A ring of loose needles in a steering joint's bearing cup would chew into the rubber seal beside it, so something thin and hard has to lie between them. The cup's 13.2 mm race steps out to a 14.1 mm bore, and the part rests on that step, pressed there by the seal.

The needles are 1.5 mm thick with ends rounded by 0.3 mm, and they fill the space between the race and a 10.165 mm trunnion, which rocks and mustn't be touched. There's grease all round and no load beyond the seal's squeeze and the needles' nudging. Each millimetre of thickness is lost to the seal. The yearly need is 120,000.

A flat ring does the job, pierced and blanked in one stroke from hardened spring steel strip, then tumbled to take off the burrs. It needs no hardening afterwards that could warp it. At 0.4 mm thick it takes little room from the seal.

The outside is 14 mm: it drops into the 14.1 mm bore and still overlaps the step by at least 0.35 mm all round. The hole is 10.6 mm, which leaves about 0.2 mm a side to the trunnion, and at least 0.15 mm when the ring lies off centre. The flat part of the needles' ends begins on a circle of about 10.8 mm, so the ring backs all of it and no needle can tip past the edge into the rubber.

CAD program (FreeCAD, mm):

```python
"""Needle washer."""

import FreeCAD as App
import Part
from FreeCAD import Vector

WASHER_D, WASHER_BORE, WASHER_T = 14, 10.6, 0.4  # lies on the rim's step and keeps the needles off the seal

disc = Part.makeCylinder(WASHER_D / 2, WASHER_T)
bore = Part.makeCylinder(WASHER_BORE / 2, WASHER_T + 2, Vector(0, 0, -1))

result = disc.cut(bore)
Part.show(result)
```
